- A cross pin in a breaker's handle lever. It pushes a cradle back under its latch when the breaker is reset, is struck by the contact links in a trip, and stops the lever on the frame's edges at ON.
- Datum: the middle of the lever.
- The lever's two legs are 1.5 mm thick, with outer faces at ±14.6 mm and holes of 3.3 mm. The pin must stay in them for life.
- The cradle is 2 mm thick, at the middle; the links strike within ±2.3 mm.
- The case walls are at ±15.5 mm.
- The handle may be pushed with 60 N at 58 mm from the lever's pivot. The push on the cradle acts 17.7 mm from it: 60 × 58 / 17.7 = 197 N, at the middle.
- It slides on the cradle under this load.
- 50,000 pieces a year.

The load sits in the middle of a long span, so bending decides the material. Between the legs' centres the span is 27.7 mm, which gives 197 × 27.7 / 4 = 1360 N mm. On a 3.2 mm pin that is about 420 MPa if the legs are taken as simple supports. Soft low-carbon steel would bend, and the cradle would wear it. The pin is therefore hardened 16MnCr5, with a tail left soft for riveting.

It is cold headed, which forms the first head without cutting and suits 50,000 a year.

- **Diameter:** 3.2 mm slides into the 3.3 mm holes by hand.
- **Heads:** 4.8 mm on one side and 4.5 mm on the staked side, they keep the pin in the lever. Both are only 0.6 mm thick, because the case walls are 0.9 mm from the legs.

The finish is zinc.

CAD program (build123d, mm):

```python
"""Lever pin."""

from build123d import *

HEAD_T = 0.6
LEVER_W = 29.2
HOOK_D = 3.2


def disc(d, *places):
    with BuildSketch() as s:
        with Locations(*places or [(0, 0)]):
            Circle(d / 2)
    return s.sketch


def pad(sketch, start, end, taper=0, plane=Plane.XY, mode=Mode.ADD):
    """Extrudes a sketch between two levels; a positive taper narrows it on the way."""
    way, level = plane.z_dir * (end - start), plane.offset(start)
    prisms = extrude(level * sketch, way.length, dir=way.normalized(), mode=Mode.PRIVATE).solids()
    if taper:
        prisms = [s.draft(s.faces().filter_by(plane, reverse=True), Plane(level.origin, z_dir=way), taper) for s in prisms]
    add(prisms, mode=mode)


d = HOOK_D
grip = LEVER_W

with BuildPart() as p:
    pad(disc(d), -grip / 2, grip / 2)
    pad(disc(1.5 * d), -grip / 2, -grip / 2 - HEAD_T)
    pad(disc(1.4 * d), grip / 2, grip / 2 + HEAD_T)

result = p.part
```
